Ground coffee in a stovetop coffee maker lies on this part, which keeps it out of the water tube below while hot water rises through it. It sits in a round sheet-metal cup of 50.4 mm bore, on the rounded edge where the cup turns into a cone, and a bead is then rolled down onto its edge, closing the bore to 49.2 mm; the tube that feeds it narrows to an 8.4 mm bore and should remain the tightest point. It stays in the cup for life, is rinsed by hand with it, touches food, and is needed 100,000 times a year.

A flat disc is enough, because the cup carries it all round its edge. At 50 mm across it drops into the 50.4 mm bore with 0.2 mm to spare on each side, and the bead overlaps its edge by 0.4 mm.

It is 0.8 mm aluminium 3003-H14, perforated and blanked in one stroke and then tumbled to take off the burrs. The holes are 0.9 mm, slightly wider than the sheet is thick, so the punches stay sturdy. At 2.5 mm pitch the webs are 1.6 mm, twice the sheet.

Nine rings round a centre hole make 271 holes with 172 mm² of open area. The tube's bore has 55 mm², so the sieve passes three times as much and the tube still governs the flow. The outermost ring stops at 22.5 mm radius, which leaves a plain border for the bead.

The model, in CadQuery:

```python
"""Sieve."""

from math import cos, pi, sin
import cadquery as cq

SHEET, HOLE_D, HOLE_PITCH = 0.8, 0.9, 2.5
SIEVE_D = 50
SIEVE_RINGS = 9


def perforations(rings):
    """Hole centres, evenly spread on concentric rings."""
    return [(0, 0)] + [(k * HOLE_PITCH * cos(pi * i / (3 * k)), k * HOLE_PITCH * sin(pi * i / (3 * k)))
                       for k in range(1, rings + 1) for i in range(6 * k)]


result = (
    cq.Workplane("XY")
    .circle(SIEVE_D / 2)
    .pushPoints(perforations(SIEVE_RINGS))
    .circle(HOLE_D / 2)
    .extrude(-SHEET)
)
```
